This panel carries a robot's cable socket and air regulator in front of a plate 5 mm thick and 64 mm wide, on spacers 22 mm long; two are needed a year, indoors. From the socket's axis, the plate has M3 threads at ±13.5 across and ±13.5 in height, shared with the socket's flange, and at ±25, 61 below; it widens 30 mm above the axis, with a 3 mm radius in each inner corner. The socket has a 33.3 mm flange and a 28.6 mm barrel, and reaches 11 mm behind its flange, where its cores need 13 mm to turn. The regulator is 40 mm square, centred 43 mm below, with M4 threads in its back at (-8, -12) and (8, 12) from its own centre. Hanging lines pull down with about 10 N.

I bend a channel from 2 mm 5052-H32, an alloy that takes a 2 mm inside radius without cracking. The two legs stiffen the face, which carries the hanging lines out in front of the plate.

The face is 70 mm wide, so the legs stand 66 apart inside and pass the 64 mm plate with 1 mm each side. They are 30 mm deep overall and reach 1 mm past the plate's back, which closes the sides over the wiring. The top edge stops 27 mm above the socket's axis, 3 mm below the place where the plate widens. The 3 mm radii in the plate's corners end at that height, so the legs keep their full 1 mm. With the edge 2 mm higher, the legs' top corners would clear the radii by only 3 − √(2² + 2²) = 0.17 mm, less than the 0.2 mm by which the panel can shift on its screws, and the legs could bind on the plate. The bottom lies 68 mm below the axis, 7 beyond the lowest screws.

The socket's cut-out is 29.2 mm, which passes the barrel. Behind the panel the socket takes 11 − 2 = 9 mm of the spacers' 22, and leaves the 13 its cores need. Six 3.4 mm holes take the M3 screws, and two 4.5 mm holes the regulator's.

The part in FreeCAD (millimetres):

```python
"""Connector panel. A channel; its face is z = 0, and y is the height over the robot's centre."""

import math
import FreeCAD as App
import Part
from FreeCAD import Vector

M3_CLEAR, M4_CLEAR = 3.4, 4.5
PANEL_W, PANEL_TOP, PANEL_BOTTOM, PANEL_LEG, PANEL_T, PANEL_R = 70, -73, -168, 30, 2, 2  # the top keeps the legs clear of the radii in the plate's corners
SOCKET_HEIGHT = -100
SOCKET_PITCH = 27
SOCKET_CUTOUT = 29.2  # passes either end of the socket
REGULATOR_HEIGHT = -143
REGULATOR_SCREWS = [(-8, -12), (8, 12)]
SOCKET_SCREWS = [(i * SOCKET_PITCH / 2, SOCKET_HEIGHT + j * SOCKET_PITCH / 2) for i in (-1, 1) for j in (-1, 1)]
PANEL_SCREWS = [(-25, -161), (25, -161)]


def on_spine(place, spots):
    """Spots of a unit that stands at (x, height, turn), in the panel's coordinates."""
    c, s = math.cos(math.radians(place[2])), math.sin(math.radians(place[2]))
    return [(round(place[0] + u * c - v * s, 3), round(place[1] + u * s + v * c, 3)) for u, v in spots]


PANEL_HOLES = [(SOCKET_CUTOUT, [(0, SOCKET_HEIGHT)]), (M3_CLEAR, SOCKET_SCREWS + PANEL_SCREWS), (M4_CLEAR, on_spine((0, REGULATOR_HEIGHT, 0), REGULATOR_SCREWS))]


def rounded_block(width, height, top, radius):
    """Block over the panel's length, with its two long upper edges rounded."""
    block = Part.makeBox(width, PANEL_TOP - PANEL_BOTTOM, height, Vector(-width / 2, PANEL_BOTTOM, top - height))
    edges = [e for e in block.Edges if e.CenterOfMass.z > top - 0.01 and e.BoundBox.YLength > 1]
    return block.makeFillet(radius, edges)


channel = rounded_block(PANEL_W, PANEL_LEG, 0, PANEL_R + PANEL_T)
panel = channel.cut(rounded_block(PANEL_W - 2 * PANEL_T, 2 * PANEL_LEG, -PANEL_T, PANEL_R))
for d, spots in PANEL_HOLES:
    for x, y in spots:
        panel = panel.cut(Part.makeCylinder(d / 2, PANEL_T + 2, Vector(x, y, -PANEL_T - 1)))

result = panel.removeSplitter()
Part.show(result)
```
